- Main shell of a toy dinosaur's head, which nods down 25 degrees when knocked. The other head pieces fix to it.
- Datum: x from the mid-plane, y from the car's rear axle (ahead is negative), z from the floor, in mm.
- Hinge: y -154, z 47. Chassis bosses end at x ±25.75; screws with a shoulder 4 across and 2 long carry the skull, and their heads should lie sunk.
- Jaw: meets the skull at z 40; two 2.6 mm screws from below at x ±10.5, y -177, boss faces at z 54.
- Crest: a 5.2 mm boss comes down to z 71 at x 0, y -185, with its screw from below.
- Eyes: 8 mm round lenses, pushed in from the sides at y -190.5, z 59.3.
- Stop: at full nod the lower edge, y -167.6 to -161 at z 34.6, lands on pads at x ±27.6.
- The car's nose, 36 wide at y -162 and 46 at -148, stays inside.
- 60,000 a year; two mould slides at most.

The skull has to take knocks and also accept cemented lenses, which suits ABS. It is injection moulded with 1.5 mm walls. The cavity forms the crown and two slides form the cheeks, with the eye sockets and hinge holes.

At the hinge the inside is flattened to x = 26, and a recess outside leaves 1.45 mm of wall under the 2 mm screw shoulder. The head therefore turns freely with the screws drawn tight, and their heads lie in the recess. The holes are 4.2 mm on the 4 mm shoulders. The inside flat is 12 mm long along y and reaches 1.4 mm past the recess in front and 1.8 mm behind; a 10 mm flat would leave only 0.6 mm of cheek at the recess's front edge and 0.7 mm at its rear edge, where knocks can crack it. The flat ends at z 41.5 below the hinge, and the recess keeps its full 8.8 mm width from z 43.2 up until it runs out at the cheek's top edge. With a flat down to the lower edge and a recess closed above the screw, the cheek would be about 4 mm thick below the recess and 3 mm above it, against 2.1 mm in the rest of the cheek, which would leave sink marks.

Two 5.4 mm bosses hang from the crown for the jaw's screws. A 5.7 mm pocket in the crown takes the crest's boss and locates it. Raised rings round the eyes form lids and lengthen the lenses' seats.

The cheeks stand 0.6 mm proud, and their lower edge is level where it meets the stops. A jagged collar at the back overlaps the car's nose and hides the gap, save at a notch in each side, open to the rear between z 61 and 81, where up to 9 mm shows ahead of the nose and up to 8 mm above it.

The model, in build123d:

```python
"""Skull."""

import math
from functools import cache
from build123d import *

THIN = 1.5
DRAFT, PIN_DRAFT = 0.8, 0.6
FAR = 300
SIDES = (1, -1)
SCREW_D = 2.6
PILOT_D = 2.1
CLEAR_D = 2.9
BOSS_D = 5.4
NOD_Y = -154
NOD_Z = 47
SKULL = dict(smooth=(0, 1, 2, 3), breaks=(2, 3, 4), rows=(
    ((0, -198.6, 68.4), (2.2, -198.6, 67.8), (3.8, -198.7, 65.5), (4.8, -198.8, 61.5), (6.2, -199, 55), (7.4, -199.6, 28)),
    ((0, -192, 74), (4.5, -192, 71.8), (8.3, -192, 68), (11.8, -192, 63), (15.6, -192, 54), (16.8, -192, 28)),
    ((0, -179, 78.5), (6, -179, 75.6), (12.2, -179, 70.8), (17.6, -179, 65.5), (21, -179, 55), (21.8, -179, 28)),
    ((0, -174, 79.8), (6.5, -174, 77.2), (13.3, -174, 72.6), (20.2, -174.5, 66.8), (24, -173, 56), (25.3, -173, 28)),
    ((0, -168, 81), (7, -168, 78.8), (14.3, -168, 74.4), (22, -168, 68), (26.8, -169, 57), (28, -169, 28)),
    ((0, -150, 83.5), (7.5, -150, 82.3), (16, -150, 78.5), (24, -150, 70.5), (29.2, -150, 57), (30.4, -150, 28)),
    ((0, -134, 84.5), (8, -134, 83.5), (17.5, -134, 80), (26, -134, 72), (31, -134, 57), (32.2, -134, 28))))
JAW_Z = 40  # the skull stands on the jaw here
SKULL_EDGE = ((-210, 95), (-149.3, 95), (-149.3, 81), (-152, 79), (-161, 75.5), (-166, 73), (-164, 70), (-170.5, 66), (-169, 61), (-159, 65), (-154, 62.3),
              (-143.5, 62), (-141, 55), (-143, 46), (-151, 38), (-161, 34.6), (-167.6, 34.6), (-167.7, JAW_Z), (-210, JAW_Z))
CHEEK_FRAME, CHEEK_STEP = ((-177, 67.6), (-178.2, 59), (-174.2, 54.4), (-175, 30), (-135, 30), (-135, 67.6)), 0.6  # the cheeks stand proud of the face
CHEEK_RECESS = ((-158.6, 43.2), (-149.8, 43.2), (-149.8, 66), (-158.6, 66))  # the hinge's screw lies in it; it runs out at the cheek's top edge
EYE_SOCKET, SOCKET_DEPTH = ((-195, 55.8), (-189, 54.6), (-183.6, 59.6), (-183.6, 64.6), (-195, 62)), 0.5
EYE_Y = -190.5
EYE_Z = 59.3
EYE_D = 8
PIVOT_PAD_X, PIVOT_END = 26, 25.75  # the head's hinge
PIVOT_PAD_L, PIVOT_PAD_Z = 12, 41.5  # the pad's length along y and its lower end, each at least 1.4 past the recess
STEP_D = 4
STEP_L = 2
JAW_POST_X, JAW_POST_Y, JAW_POST_Z = 10.5, -177, 54
CREST_SCREW_Y, CREST_SCREW_Z = -185, 71
END_FLOAT = 0.3
RUN = 0.2


def slope(angle):
    return math.tan(math.radians(angle))


def both_sides(half):
    """A whole outline from its half on +x."""
    return (*half, *((-p[0], *p[1:]) for p in half[::-1] if p[0]))


def outline(points, plane=Plane.XY):
    """A closed polygon as a face that looks along the plane's normal."""
    area = sum(a[0] * b[1] - a[1] * b[0] for a, b in zip(points, (*points[1:], points[0])))
    return Face(Wire.make_polygon([plane.from_local_coords(p) for p in (points if area > 0 else points[::-1])]))


def beside(points, by, closed=True):
    """The line that runs at a distance to the left of the given one."""
    points, out = [Vector(p) for p in points], []
    for k, p in enumerate(points):
        ways = [(b - a).normalized() for a, b, there in ((points[k - 1], p, k or closed), (p, points[(k + 1) % len(points)], k + 1 < len(points) or closed)) if there]
        middle = (ways[0] + ways[-1]).normalized()
        out.append((p.X - middle.Y * by / middle.dot(ways[0]), p.Y + middle.X * by / middle.dot(ways[0])))
    return out


def inside(points, by):
    area = sum(a[0] * b[1] - a[1] * b[0] for a, b in zip(points, (*points[1:], points[0])))
    return beside(points, math.copysign(1, area) * by)


def oblong(x, y, length, width):
    return ((x - length / 2, y - width / 2), (x + length / 2, y - width / 2), (x + length / 2, y + width / 2), (x - length / 2, y + width / 2))


def prism(points, start, end, draft=0.0, plane=Plane.XY):
    """The outline drawn from start to end along the plane's normal; with draft it narrows on its way."""
    if not draft:
        return Solid.extrude(outline(points, plane.offset(start)), plane.z_dir * (end - start))
    low = [plane.from_local_coords((*p, start)) for p in points]
    high = [plane.from_local_coords((*p, end)) for p in inside(points, abs(end - start) * slope(draft))]
    sides = [(low[k - 1], low[k], high[k], high[k - 1]) for k in range(len(low))]
    return Solid(Shell([Face(Wire.make_polygon(corners)) for corners in (low, high, *sides)]))


def across(points, start=-FAR, end=FAR, draft=0.0):
    """A side view (y, z), drawn along x."""
    return prism(points, start, end, draft, Plane.YZ)


def post(u, v, d, start, end, draft=DRAFT, plane=Plane.XY):
    """A round boss or core pin, d across at start; with draft it narrows towards its end."""
    seat = Plane(plane.from_local_coords((u, v, start)), z_dir=plane.z_dir * (end - start))
    high = abs(end - start)
    return Solid.make_cone(d / 2, d / 2 - high * slope(draft), high, seat) if draft else Solid.make_cylinder(d / 2, high, seat)


def stud(y, z, d, start, end, draft=DRAFT):
    """A post along x."""
    return post(y, z, d, start, end, draft, Plane.YZ)


def pilot(u, v, start, end, plane=Plane.XY):
    """A tapping screw's cored hole, with a lead-in."""
    return post(u, v, PILOT_D + 0.07, start, end, PIN_DRAFT, plane).fuse(post(u, v, SCREW_D + 0.2, start, start + math.copysign(0.5, end - start), 45, plane))


def inset(rings, wall):
    """The points of a loft's sections, each moved inwards until all faces that meet there lie one wall further in."""
    count, last = len(rings[0]), len(rings) - 1
    middles = [sum(ring, Vector()) / count for ring in rings]
    fans = [sum(((a - m).cross(b - m) for a, b in zip(ring, ring[1:] + ring[:1])), Vector()).normalized() for ring, m in zip(rings, middles)]
    hand = math.copysign(1, fans[0].dot(middles[1] - middles[0]))
    moved = []
    for i, ring in enumerate(rings):
        moved.append([])
        for j, p in enumerate(ring):
            normals = [(rings[i + a][j] - p).cross(ring[(j + b) % count] - p).normalized() * (a * b * hand) for a in SIDES if 0 <= i + a <= last for b in SIDES]
            normals += [fans[i] * (hand if i == 0 else -hand)] * (2 if i in (0, last) else 0)
            u, v, w = (sum((n * n.dot(axis) for n in normals), axis * 0.03) for axis in (Vector(1, 0, 0), Vector(0, 1, 0), Vector(0, 0, 1)))
            push = sum(normals, Vector()) * wall
            moved[-1].append(p + Vector(push.dot(v.cross(w)), push.dot(w.cross(u)), push.dot(u.cross(v))) / u.dot(v.cross(w)))
    for i in (0, last):
        middle = sum(moved[i], Vector()) / count
        moved[i] = [p - fans[i] * (p - middle).dot(fans[i]) for p in moved[i]]
    return moved


@cache
def lofted(wall, rows, smooth=(), breaks=(), mirrored=True):
    rings = inset([[Vector(p) for p in (both_sides(row) if mirrored else row)] for row in rows], wall)
    count = len(rings[0])
    corners = [j for j in range(count) if (min(j, count - j) if mirrored else j) not in smooth]
    steps = [sum((ring[(j + 1) % count] - ring[j]).length for ring in rings) for j in range(count)]
    sections = []
    for ring in rings:
        edges = []
        for a, b in zip(corners, (*corners[1:], corners[0] + count)):
            points = [ring[j % count] for j in range(a, b + 1)]
            run = [sum(steps[k % count] for k in range(a, j)) for j in range(a, b + 1)]
            edges.append(Edge.make_spline(points, parameters=[s / run[-1] for s in run]) if b > a + 1 else Edge.make_line(*points))
        sections.append(Wire(edges))
    ends = (0, *breaks, len(rings) - 1)
    faces = [face for a, b in zip(ends, ends[1:]) for face in Shell.make_loft(sections[a:b + 1]).faces()]
    return Solid(Shell([Face(sections[0]), *faces, Face(sections[-1])]))


def skin(form, wall=0.0):
    """A solid lofted through the form's rows, one wall inside their surface.
    It is creased along the points that aren't "smooth", and across the rows named in "breaks"."""
    return lofted(wall, **form)


def shallow(tools, floor):
    """What the tools have outside floor: cutters for panel lines and recesses that follow a curved face."""
    return [solid for tool in tools for solid in tool.cut(floor).solids()]


def left_and_right(shapes):
    return [*shapes, *(shape.mirror(Plane.YZ) for shape in shapes)]


def skull_room(wall):
    """The skull's inside, with a flat pad at each side for the hinge's boss."""
    plan = oblong(PIVOT_PAD_X + 5 + THIN - wall, NOD_Y, 10, PIVOT_PAD_L)
    pad = prism(plan, NOD_Z, 70, -PIN_DRAFT).fuse(prism(plan, NOD_Z, PIVOT_PAD_Z, PIN_DRAFT))
    return skin(SKULL, wall).cut(*left_and_right([pad]))


with BuildPart() as fittings:
    add([post(s * JAW_POST_X, JAW_POST_Y, BOSS_D, JAW_POST_Z, 90, -PIN_DRAFT) for s in SIDES])
    add(post(0, CREST_SCREW_Y, BOSS_D + 3, CREST_SCREW_Z - THIN, 90, -1))
    add(skin(SKULL, 0.8), mode=Mode.INTERSECT)
with BuildPart() as skull:
    add([skin(SKULL), *(skin(SKULL, -CHEEK_STEP) & across(CHEEK_FRAME, 12 * s, 40 * s) for s in SIDES)])
    add(shallow(left_and_right([across(EYE_SOCKET, 8, 30)]), skin(SKULL, SOCKET_DEPTH)), mode=Mode.SUBTRACT)
    add(left_and_right([stud(EYE_Y, EYE_Z, EYE_D + 2.2, 14.6, 6, -2)]))  # eyelids
    add(skull_room(THIN), mode=Mode.SUBTRACT)
    add(across(SKULL_EDGE), mode=Mode.INTERSECT)
    add(fittings.part)
    add([*(pilot(s * JAW_POST_X, JAW_POST_Y, JAW_POST_Z, JAW_POST_Z + 13) for s in SIDES), post(0, CREST_SCREW_Y, BOSS_D + 0.3, CREST_SCREW_Z, 90, -1)], mode=Mode.SUBTRACT)
    add([stud(EYE_Y, EYE_Z, EYE_D, -40, 40, 0), stud(NOD_Y, NOD_Z, STEP_D + RUN, -40, 40, 0), post(0, CREST_SCREW_Y, CLEAR_D, 60, 90, 0),
         *left_and_right([across(CHEEK_RECESS, PIVOT_END + STEP_L - END_FLOAT, 33, -10)])], mode=Mode.SUBTRACT)

result = skull.part
```
